Needed: 600 covers a year for the drive on top of a hanging robot's base plate. Units are shipped often and get knocked. Datum: first joint's axis and plate top; x rearward, sizes in mm.

- Plate: M3 threads at x −38, 42, 122, y ±87, and x −71, 155, y ±40.
- Frame rails stand at y ±95, up to 40 high; this cover may be at most 185 high.
- Inside: a motor 80 square at x 91, 146 high, on a bracket 128 wide; cable loops out to y ±62; an earth lug on the plate at x 0, out to y 72.
- On top: a connector plate 102 × 128 centred at x 3, held by M4 on 82 × 116. Its fittings hang down within x −42 to 50, y −46 to 49.
- In the +y side, centred at x 85, height 95: a 92 × 84 × 3 lid held by M4 on 72 × 72. An 80 × 54 circuit board comes out with it.
- Must keep out a 1 mm wire.
- The motor runs on 220 V. The plate is earthed and its top is bare; this cover gets its earth from it.

Knocks and two sets of threads ask for a stiff metal box, and 600 a year doesn't pay for a die. I choose a sand casting in A356, milled only where something seats, then painted, with the foot's underside and the threads masked. The foot must stand bare on the bare plate, because that contact earths the box.

The body is 212 × 160 mm at the foot and 163 mm high, with 3° of draft. Walls are 4.5 mm. The roof's underside is at 157 mm, 11 mm above the motor. A 3 mm foot flange, 186 mm wide, passes between the rails with 2 mm a side and takes countersunk M3 screws.

The connector plate sits on a pad raised 1 mm, so the cutter faces the pad and leaves the rest of the roof as cast. The 96 × 104 mm hatch passes all the fittings, and the roof is 7 mm thick there for the M4 threads.

The side lid lies in a recess 1.5 mm deep, milled parallel to the sloping wall. Its window is 84 × 58 mm, 2 mm clear of the board all round. Four inner bosses give its screws thread length.

CAD program (FreeCAD, mm):

```python
"""Base housing."""

import math
import FreeCAD as App
import Part
from FreeCAD import Vector

THREAD = {3: (0.5, 2.5, 3.4), 4: (0.7, 3.3, 4.5), 5: (0.8, 4.2, 5.5), 6: (1, 5, 6.6), 8: (1.25, 6.8, 9), 10: (1.5, 8.5, 11)}  # pitch, tap drill, clearance hole
STOCK, CAST_R = 2, 3  # machining stock and inside radius of castings


def corners(dx, dy, x=0, y=0):
    """The four places of a dx by dy pattern about (x, y)."""
    return [(x + i * dx / 2, y + j * dy / 2) for i, j in ((-1, -1), (1, -1), (1, 1), (-1, 1))]


def paired(*places):
    """Each place and its mirror image across the x axis."""
    return [(x, side * y) for x, y in places for side in (-1, 1)]


BASE_X = 42
PLATE_R = 10
HOUSING_L, HOUSING_W, HOUSING_H, HOUSING_R, HOUSING_EDGE, HOUSING_DRAFT = 212, 160, 163, 7, 4, 3
HOUSING_WALL, HOUSING_ROOF = 4.5, 6
FOOT_L, FOOT_W, FOOT_T = 238, 186, 3
FOOT_SCREWS = paired(*[(BASE_X + 80 * k, 87) for k in (-1, 0, 1)], *[(BASE_X + 113 * k, 40) for k in (-1, 1)])
PANEL_X, PANEL_L, PANEL_W, PANEL_Z = 3, 102, 128, 164
HATCH = (96, 104, 9, PANEL_X)  # length, width, corner radius, x
PANEL_SCREWS = corners(82, 116, PANEL_X)
PANEL = (PANEL_L, PANEL_W, 6, PANEL_X)
BATTERY_X, BATTERY_Z, BATTERY_SINK, BATTERY_PLAY = 85, 95, 1.5, 0.5
BATTERY_LID_SIZE, BATTERY_LID_R = (92, 84), 8
BATTERY_OUTLINE, BATTERY_WINDOW, BATTERY_SCREWS = (*BATTERY_LID_SIZE, BATTERY_LID_R, 0), (84, 58, 5, 0), corners(72, 72)
BATTERY_BOSS_D, BATTERY_BOSS_H = 11, 10


def plan(oblong, z=0.0, grow=0.0):
    """The outline of an oblong at height z, which is offset outward by grow."""
    length, width, r, x = oblong
    arcs, edges = [], []
    for k, (u, v) in enumerate(corners(length - 2 * r, width - 2 * r, x)):
        start = (180 + 90 * k) % 360
        arcs.append(Part.makeCircle(r + grow, Vector(u, v, z), Vector(0, 0, 1), start, start + 90))
    for arc, following in zip(arcs, arcs[1:] + arcs[:1]):
        edges += [arc, Part.makeLine(arc.Vertexes[-1].Point, following.Vertexes[0].Point)]
    return Part.Wire(edges)


def prism(oblong, z, height, grow=0.0):
    """A straight prism on an oblong."""
    return Part.Face(plan(oblong, z, grow)).extrude(Vector(0, 0, height))


def taper(height, degrees):
    return height * math.tan(math.radians(degrees))


def drafted(oblong, z0, z1, draft, grow=0.0):
    """A prism on an oblong, which narrows from z0 to z1."""
    return Part.makeLoft([plan(oblong, z0, grow), plan(oblong, z1, grow - taper(abs(z1 - z0), draft))], True, True)


def inner_edges(shape):
    """The edges of all inner wires of the faces."""
    return [e for f in shape.Faces for w in f.Wires if not w.isSame(f.OuterWire) for e in w.Edges]


def clear(m):
    return THREAD[m][2]


def sunk_d(m):
    return 2.24 * m  # head of ISO 10642


def countersink(m, depth, x, y, z):
    neck = (clear(m) - sunk_d(m)) / 2
    hole = Part.makeCylinder(clear(m) / 2, depth + neck, Vector(x, y, z - depth))
    head = Part.makeCone(clear(m) / 2, (sunk_d(m) + 1) / 2, 0.5 - neck, Vector(x, y, z + neck))
    return hole.fuse(head)


def housing_body(inset, z0, z1):
    """The tapered box with round corners and top edges."""
    wires = []
    for z in (z0, z1):
        less = 2 * (inset + taper(z, HOUSING_DRAFT))
        points = [Vector(x, y, z) for x, y in corners(HOUSING_L - less, HOUSING_W - less, BASE_X)]
        wires.append(Part.makePolygon(points + points[:1]))
    body = Part.makeLoft(wires, True, True)
    body = body.makeFillet(HOUSING_R - inset / 4, [e for e in body.Edges if abs(e.CenterOfMass.z - (z0 + z1) / 2) < 1])
    return body.makeFillet(HOUSING_EDGE, [e for e in body.Edges if abs(e.CenterOfMass.z - z1) < 1e-3])


def housing_outside():
    casting = drafted((FOOT_L, FOOT_W, PLATE_R, BASE_X), -STOCK, FOOT_T, HOUSING_DRAFT)
    casting = casting.fuse(housing_body(0, 0, HOUSING_H)).removeSplitter()
    casting = casting.makeFillet(2.5, inner_edges(casting))
    panel = drafted(PANEL, HOUSING_H - 1, PANEL_Z + STOCK, 45, PANEL_Z - HOUSING_H + 1)
    return casting.fuse(panel).removeSplitter()


def battery_seat():
    """The floor of the lid's recess; its z points out of the housing."""
    wall = App.Placement(
        Vector(BATTERY_X, HOUSING_W / 2 - taper(BATTERY_Z, HOUSING_DRAFT), BATTERY_Z),
        App.Rotation(Vector(1, 0, 0), HOUSING_DRAFT - 90),
    )
    return wall * App.Placement(Vector(0, 0, -BATTERY_SINK), App.Rotation())


def housing_room():
    room = housing_body(HOUSING_WALL, -STOCK, HOUSING_H - HOUSING_ROOF)
    seat = battery_seat().toMatrix()
    for x, y in BATTERY_SCREWS:
        boss = Part.makeCone(BATTERY_BOSS_D / 2, BATTERY_BOSS_D / 2 + 1, BATTERY_BOSS_H, Vector(x, y, -BATTERY_BOSS_H))
        room = room.cut(boss.transformed(seat))
    return room.makeFillet(CAST_R, inner_edges(room))


housing = housing_outside().cut(housing_room())
housing = housing.common(Part.makeBox(400, 400, PANEL_Z, Vector(BASE_X - 200, -200, 0)))

housing = housing.cut(prism(HATCH, PANEL_Z, -2 * HOUSING_ROOF))
for x, y in PANEL_SCREWS:
    housing = housing.cut(Part.makeCylinder(4 / 2, 2 * HOUSING_ROOF, Vector(x, y, PANEL_Z - 2 * HOUSING_ROOF)))
for x, y in FOOT_SCREWS:
    housing = housing.cut(countersink(3, FOOT_T, x, y, FOOT_T))

seat = battery_seat().toMatrix()
housing = housing.cut(prism(BATTERY_OUTLINE, 0, 2 * BATTERY_SINK, BATTERY_PLAY).transformed(seat))
housing = housing.cut(prism(BATTERY_WINDOW, 0, -BATTERY_BOSS_H).transformed(seat))
for x, y in BATTERY_SCREWS:
    hole = Part.makeCylinder(4 / 2, BATTERY_BOSS_H + 1, Vector(x, y, -BATTERY_BOSS_H - 1))
    housing = housing.cut(hole.transformed(seat))

result = housing.removeSplitter()
Part.show(result)
```
